- Helium-tight case for a cold head's crank drive: 25 bar, factor 2.
- Datum: crossing of vertical rod and motor shaft; x toward the motor, z up.
- Top, z = 44: valve plate, 69.95 mm register at x = 14; M6 screws at x = -14 and 42, y = ±36.
- Motor, x = 62: 60 x 8 mm spigot; four M5 on 90 mm, at 45°.
- Window, x = -34: 45 x 10 mm glass; ring with four M4 on 55 mm, at 45°.
- Inside: yoke 56 wide, 35 high, moving ±12.5 mm; valve gear within 67 mm round x = 14; 8 mm guide post at x = -14.
- Below: 7.9 mm rod down to z = -75, in a 14 x 16 mm bush above an M16 x 1.5 plug.
- M5 x 90 screws from below at (-27, ±31) and (32, ±41) end at z = 82.
- One M10 x 1 relief valve.
- 300 a year.

Helium finds the pores of a casting, so the case is milled from 6061-T6 block. The outside is painted, with seats and bores masked.

A 70 mm well, centred at x = 14, holds yoke and valve gear together. Its floor at z = -32 clears the yoke's lowest point, 12.5 + 17.5 = 30 mm down, by 2 mm.

The long screws sit in counterbores 42 mm deep, which put their heads at z = -8, so 90 mm screws end at z = 82. Beside the well these leave 4.8 mm of wall: 2.5 x 35 / 4.8 = 18 MPa at 25 bar, far below the alloy's yield.

The top O-ring groove is 80 mm across outside. Pressure there lifts the plate with 12,570 N, or 3,140 N a screw, so the M6 threads are 14 mm deep.

A 26 mm boss extends down to z = -78 and houses bush, rod and plug without deepening the whole case. The window opens 32 mm wide onto the yoke.

The model, in FreeCAD:

```python
"""Crankcase."""

import FreeCAD as App
import Part
from FreeCAD import Vector
from math import acos, cos, radians, sin, sqrt, tan

PITCH = {3: 0.5, 4: 0.7, 5: 0.8, 6: 1, 10: 1, 16: 1.5, 22: 1.5, 36: 1.5}
LEAD_IN, LEAD_SLOPE = 0.6, tan(radians(30))  # of mouths that a seal enters
EDGE = 0.3  # chamfer of the cut edges that a hand meets
UP = Vector(0, 0, 1)
DOWN = Vector(0, 0, -1)
RIGHT = Vector(1, 0, 0)
LEFT = Vector(-1, 0, 0)
BACK = Vector(0, 1, 0)


def on_circle(d, count, start=0):
    angles = [radians(start + 360 * i / count) for i in range(count)]
    return [(d / 2 * cos(a), d / 2 * sin(a)) for a in angles]


CASE_LOW = -50
CASE_TOP = 44
CASE_LEFT, CASE_STEP, CASE_RIGHT, CASE_NARROW, CASE_WIDE, CASE_CHAMFER, CASE_BLEND = -34, 12, 62, 84, 96, 8, 11
WELL_X, WELL_D, WELL_FLOOR = 14, 70, -32
BOSS_D = 26
BOSS_END = -78
PLUG_M = 16
PLUG_THREAD = 16
WINDOW_D = 32
GLASS_SEAT = 45.4
GLASS_SINK = 2.75
GLASS_GLAND = (34, 42, 2)  # its O-ring lies on the outer wall, against the helium
SIGHT_SCREWS = on_circle(55, 4, 45)
SAFETY_AT, SAFETY_M, SAFETY_THREAD = Vector(22, -CASE_WIDE / 2, 28), 10, 9  # helium relief valve of the return side
CASE_SCREWS = [(WELL_X + x, y) for x in (-28, 28) for y in (-36, 36)]
HEAD_SCREWS, HEAD_HOLE, HEAD_SINK = [(x, s * y) for x, y in ((-27, 31), (32, 41)) for s in (1, -1)], 5.8, (10, 42)
GUIDE_X = -14
GUIDE_D = 8
GUIDE_SINK = 10
SPIGOT_D = 60
HOUSING_SCREWS = on_circle(90, 4, 45)
BUSH_D = 14
BUSH_LIP = 3
ROD_HOLE = 8.5
O_RINGS = {"Inlet": (200, 3), "Base": (64, 2.5), "Case": (73, 2.5), "Glass": (36, 3), "Housing": (56, 2.5), "Cover": (71, 2.5),
           "Spigot": (41, 2.5), "Displacer": (38, 3), "Rod": (10.5, 2), "Plug": (17, 2), "Valve": (11.5, 1.5), "Stem": (3, 1.5),
           "Pipe": (9, 1.5), "Mount": (22.5, 1.5), "Poppet": (19, 2), "Mouth": (13, 1.5)}
SPIGOT_LEAD = 0.5


def rod(d, start, end, at=((0, 0),)):
    return [Part.makeCylinder(d / 2, end - start, Vector(x, y, start)) for x, y in at]


def level(points, z):
    return [Vector(x, y, z) for x, y in points]


def drilled(d, depth, mouths, way):
    return [Part.makeCylinder(d / 2, depth, mouth, way) for mouth in mouths]


def tapped(m, depth, mouths, way):
    return drilled(m, depth, mouths, way) + drilled(m - PITCH[m], depth + 2.5 * PITCH[m], mouths, way)


def lead_in(d, mouths, way, width=LEAD_IN):
    return [Part.makeCone(d / 2 + width, d / 2, width / LEAD_SLOPE, mouth, way) for mouth in mouths]


def gland(name):
    """Inside diameter, outside diameter and depth of a face seal's groove."""
    inside, cord = O_RINGS[name]
    return inside, inside + 2.8 * cord, 0.76 * cord


def recess(name):
    """Diameter and depth of the counterbore for a small face seal."""
    inside, cord = O_RINGS[name]
    return inside + 2 * cord, 0.76 * cord


def face_groove(inside, outside, depth, mouth, way):
    outer = Part.makeCylinder(outside / 2, depth, mouth, way)
    return [outer.cut(Part.makeCylinder(inside / 2, depth, mouth, way))]


def case_outline():
    narrow, wide = CASE_NARROW / 2, CASE_WIDE / 2
    toe = CASE_STEP - sqrt(CASE_BLEND ** 2 - (CASE_BLEND - wide + narrow) ** 2)
    half_turn = acos((CASE_BLEND - wide + narrow) / CASE_BLEND) / 2
    mid_x = toe + CASE_BLEND * sin(half_turn)
    mid_y = narrow + CASE_BLEND * (1 - cos(half_turn))
    right = Part.makePolygon(level([
        (CASE_STEP, -wide), (CASE_RIGHT - EDGE, -wide), (CASE_RIGHT, -wide + EDGE),
        (CASE_RIGHT, wide - EDGE), (CASE_RIGHT - EDGE, wide), (CASE_STEP, wide)], CASE_LOW))
    back_blend = Part.Arc(*level([(CASE_STEP, wide), (mid_x, mid_y), (toe, narrow)], CASE_LOW)).toShape()
    left = Part.makePolygon(level([
        (toe, narrow), (CASE_LEFT + CASE_CHAMFER, narrow), (CASE_LEFT, narrow - CASE_CHAMFER),
        (CASE_LEFT, -narrow + CASE_CHAMFER), (CASE_LEFT + CASE_CHAMFER, -narrow), (toe, -narrow)], CASE_LOW))
    front_blend = Part.Arc(*level([(toe, -narrow), (mid_x, -mid_y), (CASE_STEP, -wide)], CASE_LOW)).toShape()
    return Part.Face(Part.Wire(right.Edges + [back_blend] + left.Edges + [front_blend]))


case = case_outline().extrude(UP * (CASE_TOP - CASE_LOW))
case = case.fuse(rod(BOSS_D, BOSS_END, CASE_LOW)[0])

cuts = rod(WELL_D, WELL_FLOOR, CASE_TOP, [(WELL_X, 0)])
cuts += face_groove(*gland("Case"), Vector(WELL_X, 0, CASE_TOP), DOWN)
cuts += tapped(6, 14, level(CASE_SCREWS, CASE_TOP), DOWN)
cuts += rod(HEAD_HOLE, CASE_LOW, CASE_TOP, HEAD_SCREWS)
cuts += drilled(*HEAD_SINK, level(HEAD_SCREWS, CASE_LOW), UP)
cuts += drilled(GUIDE_D, GUIDE_SINK + 1, [Vector(GUIDE_X, 0, WELL_FLOOR)], DOWN)
# lower guide
cuts += rod(ROD_HOLE, BOSS_END, WELL_FLOOR)
cuts += rod(BUSH_D, BOSS_END, WELL_FLOOR - BUSH_LIP)
cuts += rod(PLUG_M, BOSS_END, BOSS_END + PLUG_THREAD)
cuts += drilled(*recess("Plug"), [Vector(0, 0, BOSS_END)], UP)
# motor seat
cuts += drilled(SPIGOT_D, CASE_RIGHT - WELL_X - 12, [Vector(CASE_RIGHT, 0, 0)], LEFT)
cuts += lead_in(SPIGOT_D, [Vector(CASE_RIGHT, 0, 0)], LEFT, 2 * SPIGOT_LEAD)
cuts += tapped(5, 10, [Vector(CASE_RIGHT, y, z) for y, z in HOUSING_SCREWS], LEFT)
# window
cuts += drilled(WINDOW_D, -CASE_LEFT, [Vector(CASE_LEFT, 0, 0)], RIGHT)
cuts += drilled(GLASS_SEAT, GLASS_SINK, [Vector(CASE_LEFT, 0, 0)], RIGHT)
cuts += face_groove(*GLASS_GLAND, Vector(CASE_LEFT + GLASS_SINK, 0, 0), RIGHT)
cuts += tapped(4, 10.5, [Vector(CASE_LEFT, y, z) for y, z in SIGHT_SCREWS], RIGHT)
# helium relief port
cuts += drilled(SAFETY_M, SAFETY_THREAD, [SAFETY_AT], BACK)
cuts += drilled(SAFETY_M - PITCH[SAFETY_M], CASE_WIDE / 4, [SAFETY_AT], BACK)

for tool in cuts:
    case = case.cut(tool)

result = case.removeSplitter()
Part.show(result)
```
